Between a robot hand's palm and its thumb sits a link with two crossed axes. Take the root axis as z, with the origin midway between the palm's two 4 x 8 x 3 bearings, whose inner faces are 32 mm apart; the link turns there from -45° to 33°, and is described and drawn here at 20°, so from this place it turns from -65° to 13°. The thumb's tongue is 11.4 mm wide and 7.5 mm in radius, with the same bearings, inner faces 12.2 mm apart. Its axis passes through (12, 6.5, -4.2) along (-0.14, 0.98, -0.17), and it swings from -18° to 55°. A knock must free it unbroken. Six 0.4 mm lines pass on to the thumb and must hardly change length as the root turns; two more drive the root at z -12.6, each with 63 N, for at least 0.37 N·m. Fifty a year, indoors.

Two skewed axes with a window between them would need many set-ups on a mill, so the link is printed solid in PLA, standing on its root axis. The root's stubs then cross the layers, and each gets a 2 mm steel core, 8 mm long.

A line that passes beside the axis changes length as the root turns. All six therefore cross on the axis, through a window whose waist is formed by two 2 mm steel pins with 0.7 mm between them. The pins are glued into slots, and the lines press them into their seats.

The root's own pair runs in a groove of 5.8 mm radius: 63 N x 6.0 mm = 0.38 N·m. Its knots lie in a pocket beside it.

The thumb's fork is 22 mm wide with a 12.1 mm gap, open over the whole swing. Its bearing seats have barbs of 0.1 mm a side, so an overloaded thumb snaps out and can be pushed back.

CAD program (CadQuery, mm):

```python
"""Thumb root link."""

import math
import cadquery as cq

BEARING_BORE = 4
BEARING_D = 8
BEARING_W = 3
FORK_PLAY = 0.35
SHOULDER_W = 0.4
SHOULDER_D = 5
PRESS = 0.04
LEAD_IN = 0.3
BARB, BARB_W = 0.1, 1.6  # low ribs, for the cheeks are stiff: with the tendons' pretension they keep a bearing in; an overload dislocates the joint, and a hand pushes it home
SEAT_PLAY, SEAT_RELIEF, SEAT_RELIEF_D = 0.1, 0.3, 6
SWING_PLAY = 0.5
TENDON_HOLE = 1.2
GROOVE_W = 1.4
PIN_D = 2
PIN_L = 8
ROOT_PIN_L = 14
PIN_GRIP = 0.01  # the pins' holes are reamed
PIN_HOLE = PIN_D - PIN_GRIP
GATE, GLUE_GAP = 1.35, 0.03  # two pins so far either side of an axis let a tendon cross it; they are glued into slots


def turn(axis, angle):
    return cq.Location((0, 0, 0), axis, angle)


X, Y, Z = (1, 0, 0), (0, 1, 0), (0, 0, 1)
ROOT = cq.Location((29.8, -16.5, 35)) * turn(Y, 35.5) * turn(X, -8.5) * turn(Z, -90)
THUMB_BASE = cq.Location((33.7, -29, 29.3)) * turn(Y, 48) * turn(X, 14.5) * turn(Z, -83)
ROOT_L, ROOT_R, ROOT_GROOVE_Z, ROOT_GROOVE_R = 31.2, 7, -12.6, 5.8
ROOT_GATE, ROOT_PIN_Z = 22, -9.9  # the way that the tendons leave the pins, and the pins' lower end
ROOT_WINDOW_Z, ROOT_FANS = (-9.4, 2.4), ((-6, 48, 8.6), (140, 275, 12))  # the window's angles and reach toward the base link, and toward the carpal
ROOT_KNOTS, ROOT_NOTCH_Y = ((2.3, 4.4), (-2.2, 2.2), (-13.8, -6.5)), 3  # pocket: x, y, z
THUMB_TONGUE_W = 11.4
THUMB_TONGUE_R = 7.5
THUMB_FORK_W = 22
THUMB_MOUTH = 50
CRADLE_EDGE, THUMB_NECK_L = 1.6, 16
CRADLE_SIDE = [(7.4, 6, 7), (7.4, -3.6, 7), (-3, -13.6, 4), (-9, -15, 2), (-19, 9, 2), (-13, 10.5, 2)]  # x, z, radius
CRADLE_END = [(9, -11), (9, 11), (-5, 11), (-11, 4), (-17, -2), (-17, -11)]  # x, y
FAR = 150


def polar(r, angle):
    return r * math.cos(math.radians(angle)), r * math.sin(math.radians(angle))


def at_z(z):
    return cq.Workplane("XY", origin=(0, 0, z))


def at_y(y):
    """A workplane across y, with x and z as its axes; it extrudes toward -y."""
    return cq.Workplane("XZ", origin=(0, y, 0))


def placed(body, place):
    return cq.Workplane(obj=body.val().moved(place))


def bearing_seat(tongue, side):
    """A blind snap seat in a fork, open toward +z; a relief in its floor clears the inner ring."""
    d, reach = BEARING_D, 14
    depth = SHOULDER_W + BEARING_W + SEAT_PLAY
    near = side * tongue / 2
    right = [(d / 2 - BARB, 0), (d / 2 - BARB, d * 0.2), (d / 2 + LEAD_IN, d * 0.5), (d / 2 + LEAD_IN, reach)]
    left = [(-u, v) for u, v in reversed(right)]
    seat = at_y(near).circle(d / 2).extrude(-side * depth)
    throat = at_y(near).polyline(right + left).close().extrude(-side * depth)
    # Near the tongue the barbs narrow the throat
    behind_barbs = (
        at_y(near + side * BARB_W)
        .center(0, d * 0.275)
        .rect(d + SEAT_PLAY, d * 0.45)
        .extrude(-side * (depth - BARB_W))
    )
    relief = at_y(near).circle(SEAT_RELIEF_D / 2).extrude(-side * (depth + SEAT_RELIEF))
    return seat.union(throat).union(behind_barbs).union(relief)


spread = ROOT.inverse * THUMB_BASE
r = THUMB_TONGUE_R + SWING_PLAY

cradle = (
    at_y(THUMB_FORK_W / 2)
    .polyline([(x, z) for x, z, _ in CRADLE_SIDE])
    .close()
    .extrude(THUMB_FORK_W)
)
for x, z, radius in CRADLE_SIDE:
    cradle = cradle.edges(cq.selectors.NearestToPointSelector((x, 0, z))).fillet(radius)
cradle = cradle.faces("<Y or >Y").edges().fillet(CRADLE_EDGE)
cradle = cradle.intersect(at_z(-FAR / 2).polyline(CRADLE_END).close().extrude(FAR))

part = at_z(-ROOT_L / 2).circle(ROOT_R).extrude(ROOT_L).faces("<Z or >Z").edges().fillet(0.6)
part = part.union(placed(cradle, spread).intersect(cq.Workplane("XY").box(FAR, FAR, ROOT_L - 1.6)))

# Fork for the base link, open over its whole swing
swing = [polar(r, 198), (-18, 20), (0, 30), (30, 10), (30, -22), polar(r, -55)]
fork_w = THUMB_TONGUE_W + 2 * FORK_PLAY
fork = (
    at_y(fork_w / 2).circle(r).extrude(fork_w)
    .union(at_y(fork_w / 2).polyline(swing).close().extrude(fork_w))
)
part = part.cut(placed(fork, spread))
side_w = THUMB_TONGUE_W / 2 + 1.5
beyond_neck = (
    at_y(0).polyline(swing).close().extrude(side_w)
    .cut(at_y(1).circle(THUMB_NECK_L).extrude(side_w + 2))
)
part = part.cut(placed(beyond_neck, spread))
for side in (-1, 1):
    part = part.cut(placed(bearing_seat(THUMB_TONGUE_W, side), spread * turn(Y, THUMB_MOUTH)))

# Window for six tendons, with the two pins at its waist; the groove and knot pocket of the root's own pair
window_z, window_h = ROOT_WINDOW_Z[0], ROOT_WINDOW_Z[1] - ROOT_WINDOW_Z[0]
window = (
    at_z(window_z)
    .center(1.5, 0)
    .rect(5, 2 * GATE - 1)
    .extrude(window_h)
    .rotate((0, 0, 0), (0, 0, 1), ROOT_GATE)
)
for start, end, reach in ROOT_FANS:
    fan = [(0, 0)] + [polar(reach, start + (end - start) * k / 6) for k in range(7)]
    window = window.union(at_z(window_z).polyline(fan).close().extrude(window_h))
part = part.cut(window)

# Round seats for two glued pins, and the slot that they go in by. The tendons press them into the seats.
seat_r = PIN_D / 2 + GLUE_GAP
pin_slot = (
    at_z(ROOT_PIN_Z - 0.1)
    .moveTo(3 * ROOT_R, GATE + seat_r)
    .lineTo(0, GATE + seat_r)
    .threePointArc((-seat_r, GATE), (0, GATE - seat_r))
    .lineTo(0, seat_r - GATE)
    .threePointArc((-seat_r, -GATE), (0, -GATE - seat_r))
    .lineTo(3 * ROOT_R, -GATE - seat_r)
    .close()
    .extrude(ROOT_PIN_L + 0.2)
    .rotate((0, 0, 0), (0, 0, 1), ROOT_GATE + 180)
)
part = part.cut(pin_slot)

groove = at_z(ROOT_GROOVE_Z - GROOVE_W / 2).circle(ROOT_R + 1.5).circle(ROOT_GROOVE_R).extrude(GROOVE_W)
part = part.cut(groove)

notch_top = ROOT_GROOVE_Z + GROOVE_W / 2
notch = (
    at_z(notch_top)
    .moveTo(FAR / 2, (ROOT_NOTCH_Y - FAR) / 2)
    .rect(FAR, FAR + ROOT_NOTCH_Y)
    .extrude(-FAR)
    .cut(at_z(notch_top + 1).circle(ROOT_R - 0.2).extrude(-FAR - 2))
)
part = part.cut(notch)

(x0, x1), (y0, y1), (z0, z1) = ROOT_KNOTS
knots = (
    at_z(z0)
    .center((x0 + x1) / 2, (y0 + y1) / 2)
    .rect(x1 - x0, y1 - y0)
    .extrude(z1 - z0)
    .edges("|Z")
    .fillet(1)
)
part = part.cut(knots)
tendon_hole = (
    cq.Workplane("YZ", origin=(x0 + 1, 0, ROOT_GROOVE_Z))
    .circle(TENDON_HOLE / 2)
    .extrude(ROOT_R - x0 - 1)
)
part = part.cut(tendon_hole)

# The stubs stand across the layers; a steel pin runs through each
shoulder = ROOT_L / 2 + SHOULDER_W
stub = (
    at_z(shoulder)
    .circle((BEARING_BORE + PRESS) / 2)
    .extrude(BEARING_W)
    .faces(">Z")
    .edges()
    .chamfer(LEAD_IN)
    .union(at_z(ROOT_L / 2).circle(SHOULDER_D / 2).extrude(SHOULDER_W))
)
core = at_z(shoulder + BEARING_W - PIN_L).circle(PIN_HOLE / 2).extrude(PIN_L)
part = part.union(stub).union(stub.mirror("XY"))
part = part.cut(core).cut(core.mirror("XY"))

result = part
```
